When a tool balancer winds its rope right in, a soft stop on the rope must meet the housing. This is that stop.

- The rope is 3 mm in diameter and runs through the stop's axis.
- Above is the housing's underside: a shallow, part-round recess 25.8 mm across with a 4 mm corner radius. A slot for the rope crosses it, 10.3 mm wide at its lip, so the stop must bear on both sides of the slot.
- Below is a metal collar, 20 mm in diameter and 21 mm long, which backs the stop. The stop has to stay on the collar when the rope is out.
- With no tool on, the rope holds it against the housing with up to 52 N. It cushions normal returns by hand, not a free recoil.

Oil mist is usual. Quantity: 20,000 a year.

It needs to be soft, resist oil and grip two other pieces without fasteners, so it is compression moulded in nitrile rubber.

- The outside is 25 mm in diameter, which clears the wall of the 25.8 mm recess by 0.4 mm and bridges the 10.3 mm slot. The top edge has the recess's 4 mm radius.
- The crown over the collar is 10 mm thick; this is the rubber that cushions the stop.
- Below the crown a socket 10 mm deep takes the upper part of the collar. It is moulded at 19.5 mm for the 20 mm collar, so it holds by its own stretch.
- The rope's hole is 2.9 mm and grips the 3 mm rope in the same way.
- The skirt is 2.75 mm thick, with a 2 mm radius at its lower edge.

The mould parts where the lower radius begins, so no flash lies on the face that meets the housing.

The part in build123d (millimetres):

```python
"""Buffer."""

from build123d import *

ROPE_D = 3
BUFFER_D, BUFFER_H, BUFFER_CROWN, BUFFER_R, BUFFER_GRIP = 25, 20, 10, 4, 0.975
COLLAR_D = 20


def rounded(corners):
    """A face from corners (x, y) or (x, y, radius)."""
    with BuildSketch(mode=Mode.PRIVATE) as face:
        with BuildLine():
            FilletPolyline([c[:2] for c in corners], radius=[(*c, 0)[2] for c in corners], close=True)
        make_face()
    return face.sketch


def turned(corners):
    """A solid about Z from corners (r, z) or (r, z, radius)."""
    with BuildPart(mode=Mode.PRIVATE) as solid:
        with BuildSketch(Plane.XZ):
            add(rounded(corners))
        revolve(axis=Axis.Z)
    return solid.part


r, socket, hole = BUFFER_D / 2, BUFFER_GRIP * COLLAR_D / 2, BUFFER_GRIP * ROPE_D / 2

result = turned([(hole, 0), (hole, -BUFFER_CROWN), (socket, -BUFFER_CROWN), (socket, -BUFFER_H), (r, -BUFFER_H, 2), (r, 0, BUFFER_R)])
```
